Coolant and cutting oil must not creep under the two cable connectors of a machine-tool motor, so each needs a seal between its base and the frame's flat top; 3,000 a year. About the connector's axis, the base is 37 square with 4 mm corners, and its four M4 screws stand 29 apart both ways. Leads come up through the middle to pins at up to 6.3 radius, and on one connector the frame's opening reaches 14.5 from the axis on one side.

Oil and a warm frame call for fluoro rubber. Both faces are flat, so a gasket cut from 1 mm sheet on a steel-rule die will do, and there is no groove to machine.

I keep the full 37 square outline. On the side where the frame's opening comes to 14.5, that still leaves 4 of sealing width. The screws pass through 4.5 holes in the rubber, which also locate it during fitting.

The middle hole is 20, well clear of the leads. The screws are drawn down until the sheet is 0.8 thick, a squeeze of a fifth, which takes up small unevenness in the milled and cast faces.

CAD program (CadQuery, mm):

```python
"""Connector gasket."""

import cadquery as cq

CONNECTOR_W = 37
CONNECTOR_R = 4
CONNECTOR_PITCH = 29
LEAD_HOLE_D = 20
GASKET_T = 1
CLEAR_M4 = 4.5

result = (
    cq.Workplane("XY")
    .box(CONNECTOR_W, CONNECTOR_W, GASKET_T, centered=(True, True, False))
    .edges("|Z")
    .fillet(CONNECTOR_R)
    .faces(">Z")
    .workplane(origin=(0, 0, GASKET_T))
    .hole(LEAD_HOLE_D)
    .faces(">Z")
    .workplane(origin=(0, 0, GASKET_T))
    .rarray(CONNECTOR_PITCH, CONNECTOR_PITCH, 2, 2)
    .hole(CLEAR_M4)
)
```
